- Stands in the middle of a fire nozzle and makes the water leave as a hollow ring.
- Datum: a point on the jet's axis; distances run forward.
- Held by a web at 98 to 112 mm with an M12 thread through it. Water passes the web outside an 11.5 mm radius.
- The nozzle's mouth ends at 222 mm with a 34 mm radius, narrowing to 31 mm at 214 mm.
- The ring gap must have an area of about 1,300 mm².
- It must go in and come out from the front through a 62 mm bore or ahead of it.
- Flow 40 L/s at 8 bar; proof 12 bar.
- Dirty water, sometimes salt.
- 100 a year.

The gap decides the head. A cone that opens to 62 mm across at 228 mm passes the mouth's edge at 6.5 mm. At a mean radius of 32 mm that is about 1,300 mm². An 8 mm radius leads from stem to cone.

Pressure pushes the head forward. At proof, 1.2 MPa on 62 mm is 3.6 kN. The thinnest section is the 9.4 mm undercut between the M12 thread and the shoulder: 52 MPa, which 6061-T6 carries easily. It is turned from bar and hard anodised against grit.

The stem is 18 mm thick, inside the web's water passages, and its shoulder seats at 112 mm. A 12 mm hexagon socket in the tip lets a key screw it in from the front. The nose tapers towards 282 mm. Four shallow notches are drilled round the collar.

The model, in FreeCAD:

```python
"""Baffle stem. The ring gap between its baffle and the body's mouth sets the flow."""

import math
import FreeCAD as App
import Part
from FreeCAD import Vector


def sin(degrees):
    return math.sin(math.radians(degrees))


def cos(degrees):
    return math.cos(math.radians(degrees))


def tan(degrees):
    return math.tan(math.radians(degrees))


WEB = (98, 112)
NOZZLE_BORE = 62
BAFFLE = 228
STEM_TIP = 282


def outline(*corners):
    """A closed face in the XZ plane. A corner's third number is its chamfer or, if negative, its radius."""
    points = [Vector(c[0], 0, c[1]) for c in corners]
    edges = []
    first = last = None
    for i, corner in enumerate(corners):
        point = points[i]
        start = end = point
        shaped = None
        if len(corner) == 3:
            size = corner[2]
            back = (points[i - 1] - point).normalize()
            ahead = (points[(i + 1) % len(points)] - point).normalize()
            if size > 0:
                start, end = point + back * size, point + ahead * size
                shaped = Part.LineSegment(start, end)
            else:
                radius, half = -size, back.getAngle(ahead) / 2
                start = point + back * (radius / math.tan(half))
                end = point + ahead * (radius / math.tan(half))
                middle = point + (back + ahead).normalize() * (radius / math.sin(half) - radius)
                shaped = Part.Arc(start, middle, end)
        if last is None:
            first = start
        else:
            edges.append(Part.LineSegment(last, start).toShape())
        if shaped:
            edges.append(shaped.toShape())
        last = end
    edges.append(Part.LineSegment(last, first).toShape())
    return Part.Face(Part.Wire(edges))


def drilled(d, depth, point, z_dir=Vector(0, 0, 1)):
    """A blind hole down from a point, against z_dir, with the drill's point."""
    hole = Part.makeCylinder(d / 2, depth, point, z_dir * -1)
    tip = Part.makeCone(d / 2, 0, d / 2 / tan(59), point - z_dir * depth, z_dir * -1)
    return hole.fuse(tip)


STEM_COLLAR, STEM_NOTCH = (19, BAFFLE + 20), (5, 2.5)  # radius and top; diameter and depth of its notches

stem = outline((0, WEB[0] - 2), (6, WEB[0] - 2, 1.2), (6, WEB[1] - 3.15), (4.7, WEB[1] - 3.15), (4.7, WEB[1]), (9, WEB[1]), (9, BAFFLE - 18, -8), (NOZZLE_BORE / 2, BAFFLE),
               (NOZZLE_BORE / 2, BAFFLE + 2), (STEM_COLLAR[0], BAFFLE + 8), (*STEM_COLLAR, 1), (15, STEM_COLLAR[1]), (15, STEM_TIP - 22), (10.5, STEM_TIP, 0.5), (0, STEM_TIP))
stem = stem.revolve(Vector(0, 0, 0), Vector(0, 0, 1), 360)

for a in range(0, 360, 90):
    outward = Vector(cos(a), sin(a), 0)
    stem = stem.cut(drilled(*STEM_NOTCH, outward * STEM_COLLAR[0] + Vector(0, 0, STEM_COLLAR[1] - 5), outward))

stem = stem.cut(drilled(12, 16, Vector(0, 0, STEM_TIP)))

# socket for a 12 mm key
corner_radius = 6.05 / cos(30)
hexagon = Part.makePolygon([Vector(corner_radius * cos(a), corner_radius * sin(a), STEM_TIP) for a in range(0, 360, 60)] + [Vector(corner_radius, 0, STEM_TIP)])
stem = stem.cut(Part.Face(hexagon).extrude(Vector(0, 0, -10)))

result = stem
Part.show(result)
```
